- Links a robot's shoulder pitch drive to its shoulder roll drive.
- Datum: where the two axes cross; x outboard, y to the rear, z up.
- Pitch hub: flange 22 mm across, face at x = -30, six M3 threads on a 17 mm circle. A sleeve 36 mm square bears on the yoke at x = -31.
- Roll hub: the same flange, face at y = -36. It is already on its motor when the roll body goes in from outboard.
- Rear pivot: flanged bearing 13 x 5 (flange 15 x 1), inner end at y = 35.8.
- The roll body turns 0 to 110 degrees outward. It is 22 mm in radius round the axis; its wider foot starts 24 mm below it.
- Loads: 4.2 N m from the arm with its payload, 6 N m motor peak at either hub.
- Ten a year, indoors.

A drive held at both ends calls for a U. I print it in PETG lying flat, with seven walls, so that the cheeks bend along their layers.

The web's inner face is 23 mm from the roll axis, 1 mm clear of the turning body. The yoke is 46 mm high, so the body's foot passes 1 mm below it. The web is 8 mm thick, with the pitch screws' heads sunk 3 mm into it.

The roll hub can't be put in separately, so its flange slides along a groove 1 mm deep in the front cheek. The groove's round end stops it on the axis. Three screws then hold it: 6 N m / (3 x 8.5 mm) = 235 N each, or 16 MPa on 5 mm of cheek. Their holes are drilled to 3.1 mm, as they carry torque.

The rear cheek's bearing seat is reamed, and the bearing goes in from outside up to its flange.

The part in FreeCAD (millimetres):

```python
"""Yoke. The pitch hub sits in a recess of its web, toward -x. The roll hub slides along a groove in its front cheek, and stops at the groove's end."""

import math
import FreeCAD as App
import Part
from FreeCAD import Vector

X, Y = Vector(1, 0, 0), Vector(0, 1, 0)
PLAY, LEAD = 0.3, 0.5
PRESS = 0.03
PILOT_PLAY = 0.1
HEAD_ROOM = 6.2
BOLT_FIT = {3: 3.1, 4: 4.1}  # the hub screws carry torque, so their holes are drilled close
SHAFT_D = 6
HUB_D = 22
HUB_SINK = 1
HUB_PCD = 17
HUB_SCREWS = [(HUB_PCD / 2 * math.cos(math.radians(a)), HUB_PCD / 2 * math.sin(math.radians(a))) for a in range(30, 360, 60)]
IDLER = (4, 6.9, 13, 5)
IDLER_FLANGE = (15, 1)
IDLER_PLAY = 0.2
YOKE_R, YOKE_BACK, YOKE_HALF, YOKE_WALL, YOKE_WEB, YOKE_FILLET = 23, 31, 41, 5, 8, 3
YOKE_INSIDE = YOKE_HALF - YOKE_WALL


def tongue(r, end, y, depth):
    """A plate from this y to the rear, round about the y axis and square at x = end."""
    sides = Part.makePolygon([Vector(0, y, r), Vector(end, y, r), Vector(end, y, -r), Vector(0, y, -r)])
    arc = Part.Arc(Vector(0, y, -r), Vector(-math.copysign(r, end), y, 0), Vector(0, y, r)).toShape()
    return Part.Face(Part.Wire(sides.Edges + [arc])).extrude(Vector(0, depth, 0))


def bore(shape, d, start, way, depth, lead=0):
    """A hole from a point, with a lead-in chamfer or countersink at its mouth."""
    shape = shape.cut(Part.makeCylinder(d / 2, depth, start, way))
    if lead:
        shape = shape.cut(Part.makeCone(d / 2 + lead, d / 2, lead, start, way))
    return shape


def idler_seat(shape, face, way):
    """Takes a flanged idler bearing from a cheek's outer face, as far as its flange."""
    shape = bore(shape, IDLER[2] - PRESS, face, way, IDLER[3])
    shape = bore(shape, IDLER_FLANGE[0] + 2 * PLAY, face, way, IDLER_FLANGE[1] + IDLER_PLAY)
    return bore(shape, IDLER[2] - PRESS, face + way * (IDLER_FLANGE[1] + IDLER_PLAY), way, LEAD, PLAY)


def cheek_lead(shape, centre, inward, end, r):
    """A lead-in chamfer round the end of a cheek's inner face."""
    side = end.cross(inward)
    a = centre + side * (r - 1)
    b = centre + side * (r + 1)
    c = b - inward * 2
    wedge = Part.Face(Part.makePolygon([a, b, c, a]))
    return shape.cut(wedge.revolve(centre, inward, 180))


front_face = HUB_SINK - YOKE_INSIDE

part = tongue(YOKE_R, -YOKE_BACK, -YOKE_HALF, 2 * YOKE_HALF)
back_edges = [e for e in part.Edges
              if abs(e.CenterOfMass.x + YOKE_BACK) < 0.01 and abs(e.CenterOfMass.z) < 0.01]
part = part.makeFillet(2, back_edges)

inside = Part.makeBox(3 * YOKE_BACK, YOKE_INSIDE - front_face, 2 * YOKE_R,
                      Vector(YOKE_WEB - YOKE_BACK, front_face, -YOKE_R))
inside = inside.makeFillet(YOKE_FILLET, [e for e in inside.Edges if abs(e.CenterOfMass.z) < 0.01])
part = part.cut(inside)
part = cheek_lead(part, Vector(0, YOKE_INSIDE, 0), -Y, X, YOKE_R)

part = part.cut(tongue((HUB_D + PILOT_PLAY) / 2, 2 * YOKE_R, -YOKE_INSIDE, HUB_SINK))
part = cheek_lead(part, Vector(0, front_face, 0), Y, X, YOKE_R - HUB_SINK / 2)

part = bore(part, HUB_D + PILOT_PLAY, Vector(-YOKE_BACK, 0, 0), X, HUB_SINK, PLAY)
for a, b in HUB_SCREWS:
    part = bore(part, BOLT_FIT[3], Vector(-YOKE_BACK, a, b), X, YOKE_WALL)
    part = bore(part, HEAD_ROOM, Vector(YOKE_WALL - YOKE_BACK, a, b), X, YOKE_WEB - YOKE_WALL)
    part = bore(part, BOLT_FIT[3], Vector(a, -YOKE_HALF, b), Y, YOKE_WALL)
part = bore(part, SHAFT_D + 1, Vector(0, -YOKE_HALF, 0), Y, YOKE_WALL, LEAD)
part = idler_seat(part, Vector(0, YOKE_HALF, 0), -Y)

result = part.removeSplitter()
Part.show(result)
```
